Two wire tensioners stand on a crossbar above the hood of a winding machine. Two short posts carry the bar.

- Each post stands on the hood's top, a 2 mm sheet backed by a rail 50 wide. The post is centred on that rail.
- The bar is a tube 30 wide. Its underside is 53 above the hood, which leaves room to put in the tensioners' screws from below.
- Hood and bar are both steel, and close the post's ends completely.
- The posts are 820 apart. A tensioner of 0.65 kg stands 90 inward from each.
- The wire pulls each tensioner with up to 20 N, at most 240 above the hood. Take the worst direction.
- The posts are in plain view, in a dry hall.
- 240 a year.

The wire's pull sets the load: 20 N at 240 above the hood gives 4.8 N m at the post's foot. A 30 x 30 tube with a 2 wall has a section modulus of about 1800 mm³, so the stress is only about 3 MPa.

The section follows the bar instead. At 30 wide the post is flush with it, and it stands well within the 50 of the rail below, so the thin top sheet is backed under the whole weld.

Each post is S235 tube, sawn to 53. Both ends are welded shut, one by the hood and one by the bar. A 3.5 hole in one side, 21 above the foot, lets the heated air out, which would otherwise blow through the last weld.

Sawing and one drilled hole are all the work before welding. Powder coating follows with the hood.

The model, in FreeCAD:

```python
"""Tensioner post."""

import FreeCAD as App
import Part
from FreeCAD import Vector


def pm(size):
    return (-size, size)


FRONT = Vector(0, -1, 0)
HOOD_Z = 1235
BAR_Z = 1303
BAR = 30


def rounded(xs, ys, zs, radius):
    """A block with round upright corners."""
    height = zs[1] - zs[0]
    block = Part.makeBox(xs[1] - xs[0], ys[1] - ys[0], height, Vector(xs[0], ys[0], zs[0]))
    upright = [e for e in block.Edges if e.BoundBox.ZLength > height / 2]
    return block.makeFillet(radius, upright)


def tube(width, depth, zs, wall=2.5):
    """Rectangular steel tube along z."""
    outside = rounded(pm(width / 2), pm(depth / 2), zs, 4)
    inside = rounded(pm(width / 2 - wall), pm(depth / 2 - wall), zs, 4 - wall)
    return outside.cut(inside)


width = BAR
depth = BAR
length = BAR_Z - BAR / 2 - HOOD_Z
wall = 2

piece = tube(width, depth, (0, length), wall)
hole = Part.makeCylinder(3.5 / 2, wall, Vector(0, depth / 2, 0.4 * length), FRONT)

result = piece.cut(hole)
Part.show(result)
```
